The first reduction in a small servo needs a wheel that meets the motor's pinion: 7 teeth, 0.3 mm module, 20° pressure angle, +0.6 profile shift, 8.7 mm away. The ratio should be a little over 7:1. The wheel turns at up to 2,940 rpm and passes 0.14 N·m at stall. It lies in a round well 16 mm across. Above the well's floor there is 1.6 mm of height before the next gear, and the wheel must slide in sideways through a window of that height. It is fixed to a hardened 13-tooth pinion of 0.3 mm module and +0.5 shift, whose lowest 1.4 mm has its tips ground to 4.1 mm. That pinion stands on the floor and enters from above. It runs in grease; quantity 1,500 a year.

Height rules here: 1.6 mm for the wheel and its clearances. The wheel is a flat disc 1.2 mm thick, which leaves 0.2 mm below and above.

Centres of 8.7 mm at 0.3 mm module give 58 teeth in the pair, so the wheel has 51 and the ratio is 7.3:1. Its profile shift of -0.6 balances the motor pinion's. The tips reach 15.54 mm across and clear the well by 0.23 mm.

There is no height for a hub or a screw. The torque passes through a toothed hole instead, broached to the 13-tooth form. It grips the pinion's ground tips by 0.015 mm, which centres the wheel, and a countersink on top helps the teeth find each other. Hardening can move the hole by more than that grip, so retaining compound is added. The steel is 16MnCr5, hobbed and case-hardened, with both faces ground flat.

The model, in build123d:

```python
"""First wheel, on its own axis. The well's floor is at Z = -2.4, and Z points up from it."""

import math
from collections import namedtuple
from build123d import *

Gear = namedtuple("Gear", "module teeth shift tip_d pressure_angle")
WHEEL_1 = Gear(0.3, 51, -0.6, 15.54, 20)
PINION_1 = Gear(0.3, 13, 0.5, 4.75, 20)
BACKLASH = 0.025  # off each gear's teeth: 0.05 a mesh takes up what hardening moves, and is half a degree at the output
TOOTH_GRIP, FLANK_PLAY, ROOT_PLAY = 0.015, 0.01, 0.05  # a wheel is centred and gripped by the ground tips of its pinion's stub; the flanks carry the torque
LEAD_IN = 0.2
WHEEL_1_Z = (-2.2, -1)
STUB_1_D = 4.1


def level(z):
    return Plane.XY.offset(z)


def prism(outline, z0, z1, mode=Mode.ADD):
    """An outline extruded between two heights."""
    return extrude(level(min(z0, z1)) * outline, amount=abs(z1 - z0), dir=(0, 0, 1), mode=mode)


def lead_in(d, mouth, way, size=LEAD_IN):
    """The cone that eases the mouth of a bore; way is 1 if the bore runs up from there, -1 if down."""
    with BuildPart() as cone:
        revolve(half_section([(0, mouth), (d + 2 * size, mouth), (d, mouth + way * size), (0, mouth + way * size)]), Axis.Z)
    return cone.part


def half_section(points):
    """A section to revolve, from (diameter, height) points."""
    with BuildSketch(Plane.XZ) as sketch:
        with BuildLine():
            Polyline([(d / 2, z) for d, z in points], close=True)
        make_face()
    return sketch.sketch


def root_d(gear):
    return gear.module * (gear.teeth - 2.5 + 2 * gear.shift)


def tooth_outline(gear, flank_play=0, root_play=0):
    """Involute teeth with round roots, the first on +X."""
    m, z, pressure = gear.module, gear.teeth, math.radians(gear.pressure_angle)
    base = m * z / 2 * math.cos(pressure)
    root, foot, tip = root_d(gear) / 2 + root_play, root_d(gear) / 2 + 0.45 * m, gear.tip_d / 2

    def polar(r, angle):
        return r * math.cos(angle), r * math.sin(angle)

    def flank(r, tooth, side):
        roll = math.acos(min(base / r, 1))
        half = (math.pi / 2 + 2 * gear.shift * math.tan(pressure) - (BACKLASH - flank_play) / m) / z + math.tan(pressure) - pressure - math.tan(roll) + roll
        return polar(r, 2 * math.pi * tooth / z + side * half)

    edges = []
    for k in range(z):
        edges += [Edge.make_three_point_arc(*(flank(r, k, side) for r in (foot, (foot + tip) / 2, tip))) for side in (-1, 1)]
        edges.append(Edge.make_three_point_arc(flank(tip, k, -1), polar(tip, 2 * math.pi * k / z), flank(tip, k, 1)))
        edges.append(Edge.make_three_point_arc(flank(foot, k, 1), polar(root, 2 * math.pi * (k + 0.5) / z), flank(foot, k + 1, -1)))
    return Face(Wire(edges))


def toothed_hole_outline(pinion, stub_d):
    with BuildSketch() as sketch:
        add(tooth_outline(pinion, FLANK_PLAY, ROOT_PLAY))
        Circle((stub_d - TOOTH_GRIP) / 2, mode=Mode.INTERSECT)
    return sketch.sketch


def toothed_hole(pinion, stub_d, mouth, end):
    """The hole for a pinion's stub, countersunk so that the teeth find each other."""
    with BuildPart() as hole:
        prism(toothed_hole_outline(pinion, stub_d), mouth, end)
        add(lead_in(root_d(pinion), mouth, math.copysign(1, end - mouth), (stub_d + LEAD_IN - root_d(pinion)) / 2))
    return hole.part


with BuildPart() as wheel:
    prism(tooth_outline(WHEEL_1), *WHEEL_1_Z)
    add(toothed_hole(PINION_1, STUB_1_D, WHEEL_1_Z[1], WHEEL_1_Z[0]), mode=Mode.SUBTRACT)

result = wheel.part
```
